A spraying drone of 41 kg stands on two of these, lying fore and aft.
- Two leg fittings hold each one, 70 mm either side of its middle. They are 40 mm long, with a 20.2 mm bore that must slide on from the ends.
- An M4 bolt crosses each fitting's middle, sideways, square to the leg.
- The craft's mass centre is up to 580 mm above the ground, when the tank is nearly empty, and over the middle. It must not tip forward or back on a 20° slope, even with liquid moving in the tank.
- In a bad landing one end may take the whole weight, 400 N, and must not stay bent.
- Foam and a push-in plug will cover each end.
- Wet ground and farm chemicals; 600 a year.

Tipping sets the length. At 20° the mass centre moves 580 x tan 20° = 211 mm from the middle. I make the tube 494 mm long, so each end reaches 247 mm and the craft tips only at about 23°. The rest is for moving liquid.

The fittings' bore calls for a 20 mm tube, and I take a 1.5 mm wall. If one end carries 400 N, the tube bends at the fitting's edge, 157 mm away: 400 x 157 / 375 mm3 = 167 MPa. Ordinary 6061 would have little left for impact, so I use 7075-T6, with roughly twice the yield strength.

It is sawn, drilled in a jig and anodised. The two 4.5 mm bolt holes lie 177 and 317 mm from one end. They run sideways, near the level where vertical bending gives least stress, and inside the fittings. The open ends take the plugs.

The model, in CadQuery:

```python
"""Skid."""

import cadquery as cq

CLEAR = {3: 3.4, 4: 4.5, 5: 5.5}  # clearance holes
LEG_D = 20
LEG_WALL = 1.5
LEG_Y = 70
SKID_L = 500
PLUG_HEAD = 3

SKID_TUBE_L = SKID_L - 2 * PLUG_HEAD
SKID_HOLES = (SKID_TUBE_L / 2 - LEG_Y, SKID_TUBE_L / 2 + LEG_Y)

holes = (
    cq.Workplane("YZ")
    .pushPoints([(0, z) for z in SKID_HOLES])
    .circle(CLEAR[4] / 2)
    .extrude(LEG_D, both=True)
)

result = (
    cq.Workplane("XY")
    .circle(LEG_D / 2)
    .circle(LEG_D / 2 - LEG_WALL)
    .extrude(SKID_TUBE_L)
    .cut(holes)
)
```
